Three bending dies sit on a vertical post and are clamped from above by a nut. This part goes between the top die and the nut. Datum: the top die's upper face and the post's axis.

- The post is 35.9 mm in diameter up to 23 mm above the face. Its M33 × 2 thread runs from 28 to 60 mm.
- The nut is 92 mm across and 20 mm high, and needs its full thread.
- Clamping force is about 25 kN.
- A loose drive pin, 15.9 mm in diameter, stands in the dies 47.3 mm from the axis, its top 0.45 mm below the face. It must not climb out, nor take any of the clamping force.
- Neighbouring tools slide past just below the face.
- It comes off at each tool change.

Quantity: 60 a year.

The thread starts 28 mm above the die, so something has to lift the nut past it. A plain ring 32 mm high does that: the nut then sits from 32 to 52 mm, fully on the thread, with 4 mm of thread below it for tightening.

The bore is 36.5 mm, 0.6 mm over the post, so the ring drops on by hand and is still guided by the lower 23 mm.

The outside diameter keeps the drive pin in. The pin's inner side is 39.4 mm from the axis. At 86 mm across, less a 1 mm chamfer, the ring's lower face reaches 42 mm and covers the pin by 2.6 mm. The flat face stays 0.45 mm clear of the pin, so all of the clamping force goes into the die.

It is turned from C45 bar and blackened. The 1 mm chamfers at all four edges protect the faces from dents during tool changes.

CAD program (FreeCAD, mm):

```python
"""Die spacer."""

import FreeCAD as App
import Part
from FreeCAD import Vector

TUBE_Z = 1040
DIE_HEIGHT = 60
LEVELS = [TUBE_Z - DIE_HEIGHT * k for k in range(3)]
STACK = (LEVELS[2] - DIE_HEIGHT / 2, LEVELS[0] + DIE_HEIGHT / 2)
POST_D = (36, 50, 60)
DIE_NUT_Z = 1102


def ring(outer, inner, length, edge=0.5):
    body = Part.makeCylinder(outer / 2, length).cut(Part.makeCylinder(inner / 2, length))
    rims = [e for e in body.Edges if isinstance(e.Curve, Part.Circle)]
    return body.makeChamfer(edge, rims)


outer = 86
inner = POST_D[0] + 0.5
length = DIE_NUT_Z - STACK[1]
edge = 1

result = ring(outer, inner, length, edge)
Part.show(result)
```
